- Brings nitrogen or argon, at up to 0.3 bar, from the back of a benchtop vacuum oven to the gas valve at its front.
- Datum: the tube stop in the valve, which faces backward. The socket takes 1/4 in (6.35 mm) tube, 16 mm deep.
- A 2 mm bulkhead of 304 stainless holds the line 577 mm behind the datum. Its 6.55 mm hole lies 16 mm to the right of the valve's axis, seen from the front, and 15 mm above it.
- The customer's 1/4 in compression fitting goes on behind the rear panel, whose outer face is 580 mm back. It needs room for a spanner.
- Line and bulkhead go in together from behind, sliding forward into the valve.
- Insulation lies 65 mm below the valve's axis and the roof 57 mm above it.
- Yearly need: 300.

Valve and port are out of line by 16 mm sideways and 15 mm in height. One slanting jog takes up both with two bends, where separate jogs would need four. It is spread over 80 mm of length, so each bend turns only about 15 degrees.

Both ends stay parallel to the oven's length. The front end can therefore slide straight into the valve as the bulkhead moves in from behind.

The line is 304, like the bulkhead, so the two can be welded together. Pulls from a hose or spanner then end in the bulkhead and don't reach the valve. The tube is cleaned after that weld.

It stands 50 mm out of the rear panel as a plain stub, which leaves room for a fitting and a spanner. Pressure asks little of the 0.9 mm wall: 0.03 × 6.35 / (2 × 0.9) = 0.1 MPa.

The part in FreeCAD (millimetres):

```python
"""Gas line."""

import math

import FreeCAD as App
import Part
from FreeCAD import Vector

SKIN = 1.2
NOSE = 68
SMALL = 6.35
TUBE_WALL = 0.9
TUBE_R = 19
SOCKET = 16
VALVE_Y, VALVE_Z, PORT_Y, PORT_Z, PORT_X = (-190, -130, -70), 651, (-190, -146, -70), 666, 597
VALVE_L = 50
PANEL_X = SKIN - NOSE
LINES = [[(PANEL_X + VALVE_L - SOCKET, v, VALVE_Z), (200, v, VALVE_Z), (280, p, PORT_Z), (PORT_X, p, PORT_Z)]
         for v, p in zip(VALVE_Y, PORT_Y)]
d = SMALL
corners = LINES[1]


def fillet_polyline(points, radius):
    """Wire through the points, with an arc at each inner corner."""
    edges = []
    start = points[0]
    for before, corner, after in zip(points, points[1:], points[2:]):
        u = (before - corner).normalize()
        w = (after - corner).normalize()
        half = u.getAngle(w) / 2
        setback = radius / math.tan(half)
        middle = corner + (u + w).normalize() * (radius / math.sin(half) - radius)
        arc_start = corner + u * setback
        arc_end = corner + w * setback
        edges.append(Part.LineSegment(start, arc_start).toShape())
        edges.append(Part.Arc(arc_start, middle, arc_end).toShape())
        start = arc_end
    edges.append(Part.LineSegment(start, points[-1]).toShape())
    return Part.Wire(edges)


points = [Vector(*c) - Vector(*corners[0]) for c in corners]
way = fillet_polyline(points, TUBE_R)
outer = Part.Wire([Part.makeCircle(d / 2, points[0], points[1] - points[0])])
inner = Part.Wire([Part.makeCircle(d / 2 - TUBE_WALL, points[0], points[1] - points[0])])

result = way.makePipeShell([outer], True, False).cut(way.makePipeShell([inner], True, False))
Part.show(result)
```
